Upward travel of a robot's tool shaft has to end somewhere, and this part ends it. It sits on the 20 mm h7 shaft and carries a rubber ring on its upper face, 28 mm across, 5 mm thick and bored 20.4 mm. At the end of travel the ring meets a nut, 33 mm across, that turns with the shaft but stays at its height.

Measured from the shaft's lower tip, the upper face must be 52 mm up, and the lowest 35 mm of shaft belong to the gripper. The lift can push with 540 N, and the part must not slip. It has to go on from below after the shaft is in place, be set to height, and come off again without marking the shaft. It turns with the tool at up to 1,700°/s, so nothing may stick out to catch a sleeve. The hall is dry. Make 600 a year.

A slit clamp ring grips anywhere along the shaft and leaves no mark, where a set screw would dent it. I turn it from C45, slit one side 1.5 mm wide and nickel-plate it.

One M5 screw draws the slit shut. At 5 kN of tension and a friction of 0.12, the two halves hold at least 2 × 5 × 0.12 = 1.2 kN, over twice the 540 N.

The screw sits 16 mm from the axis, which leaves 3.2 mm of steel between its clearance hole and the bore. Its head must lie inside the outline so that nothing catches, and an outside of 50 mm leaves room for that. The height of 13 mm leaves 1.75 mm above and below the 9.5 mm recess for the head. It also fits the 17 mm between the gripper's length and the ring's seat. The round edges are chamfered 0.5 mm.

CAD program (FreeCAD, mm):

```python
"""Quill collar. z = 0 is its lower face, 39 mm above the shaft's lower tip."""

import FreeCAD as App
import Part
from FreeCAD import Vector

LEAD_IN = 0.5
CLEAR = {2.5: 2.9, 3: 3.4, 4: 4.5, 5: 5.5, 6: 6.6, 8: 8.5, 10: 11}
COUNTERBORE = {3: 6, 4: 8, 5: 9.5, 6: 11}
QUILL_D = 20
COLLAR_D = 50
COLLAR_H = 13
COLLAR_SCREW_X = 16
CLAMP_SEAT = 6
SLIT = 1.5


def sunk(place, d, deep):
    """A plain hole down from a place."""
    hole = Part.makeCylinder(d / 2, deep, Vector(0, 0, -deep))
    return hole.transformed(place.toMatrix())


def ring(bore, d, low, high):
    outer = Part.makeCylinder(d / 2, high - low, Vector(0, 0, low))
    return outer.cut(Part.makeCylinder(bore / 2, high - low, Vector(0, 0, low)))


def clamp_place(x, z):
    """Under the head of a screw that draws a slit shut."""
    return App.Placement(Vector(x, CLAMP_SEAT, z), App.Rotation(Vector(1, 0, 0), -90))


def slit_clamp(body, m, places, d, high):
    tools = [Part.makeBox(d, SLIT, 2 * high, Vector(0, -SLIT / 2, -high))]
    for place in places:
        head = Part.makeCylinder(COUNTERBORE[m] / 2, d)
        tools.append(head.transformed(place.toMatrix()))
        tools.append(sunk(place, CLEAR[m], CLAMP_SEAT))
        tools.append(sunk(place, m, d))
    for tool in tools:
        body = body.cut(tool)
    return body.removeSplitter()


collar = ring(QUILL_D, COLLAR_D, 0, COLLAR_H)
collar = collar.makeChamfer(LEAD_IN, [e for e in collar.Edges if isinstance(e.Curve, Part.Circle)])
collar = slit_clamp(collar, 5, [clamp_place(COLLAR_SCREW_X, COLLAR_H / 2)], COLLAR_D, COLLAR_H)

result = collar
Part.show(result)
```
